Two identical levers, 30 mm apart on a circuit breaker's 35 mm main shaft of 42CrMo4, hold a 12 mm roller pin 75 mm from its axis; through it the cam closes the breaker and a latch then holds it, loading the nearer lever with 4.6 kN, and an estimated 8.8 kN as it catches. Opposite the pin the levers also limit the swing: measured with the breaker closed from the line opposite the pin, a 20 mm bar stands 52.3 mm from the shaft's axis at 57.1° on the opening side, to be met after 30°, and a 12 mm stop pin 49.5 mm from it at 25.4° on the other side, to be met 1.5° past closed. When open, the roller pin's axis comes within 42.6 mm of the axis of a 42.4 mm sleeve beside it; the breaker stands indoors, and 1,600 levers are needed a year.

All the work lies in one plane: a roller pin on one side of the shaft, two stops on the other. A flat lever, laser cut from 8 mm S355, does it, and the same piece serves left and right. S355 can be welded to the shaft, for which the bore has 0.2 mm of play. The shaft's 42CrMo4 would harden and crack beside a cold weld, so it is preheated to 250 to 300 °C and left to cool slowly.

The arm tapers from a 26 mm radius at the shaft to 15 mm at the pin. Beside the shaft it is 47 mm deep, and 4.6 kN x 57 mm gives 88 MPa there, or about 170 MPa as the latch catches. The eye leaves 9 mm of steel round the pin hole and still passes the sleeve with 6.4 mm to spare.

The tail tapers from a 28 mm radius to 12 mm, 48 mm behind the shaft. Its straight flanks run 28 mm from the shaft's axis. Bar and stop pin each meet a flank 36 mm along it, on the flat and short of the rounded end, at 30° open and 1.5° past closed.

The part in FreeCAD (millimetres):

```python
"""Drive lever. Two of them carry the rollers for cam and trip latch; their tails meet the stop bar."""

import FreeCAD as App
import Part
from FreeCAD import Vector
from math import acos, atan2, cos, degrees, radians, sin

O = Vector(0, 0, 0)


def pol(centre, radius, angle):
    return centre + Vector(radius * cos(radians(angle)), radius * sin(radians(angle)), 0)


def heading(a, b):
    return degrees(atan2(b.y - a.y, b.x - a.x))


PIN_D = 12
SHAFT_D = 35
LEVER_T = 8
DRIVE_R = 75
DRIVE_TAIL = 48


def arm(a, ra, b, rb):
    """A lever's arm: two circles and their common tangents."""
    along, lean = heading(a, b), degrees(acos((ra - rb) / a.distanceToPoint(b)))
    p, q, r, s = pol(a, ra, along - lean), pol(b, rb, along - lean), pol(b, rb, along + lean), pol(a, ra, along + lean)
    edges = [
        Part.LineSegment(p, q).toShape(),
        Part.Arc(q, pol(b, rb, along), r).toShape(),
        Part.LineSegment(r, s).toShape(),
        Part.Arc(s, pol(a, ra, along + 180), p).toShape(),
    ]
    return Part.Face(Part.Wire(edges))


def holes(shape, d, *places):
    """Holes right through, along Z."""
    return shape.cut([Part.makeCylinder(d / 2, LEVER_T + 2, place - Vector(0, 0, 1)) for place in places])


p = arm(O, 26, Vector(DRIVE_R, 0, 0), 15).extrude(Vector(0, 0, LEVER_T))
p = p.fuse(arm(O, 28, Vector(-DRIVE_TAIL, 0, 0), 12).extrude(Vector(0, 0, LEVER_T))).removeSplitter()
p = holes(p, SHAFT_D + 0.2, O)  # a welded seat, as cut
p = holes(p, PIN_D, Vector(DRIVE_R, 0, 0))

result = p
Part.show(result)
```
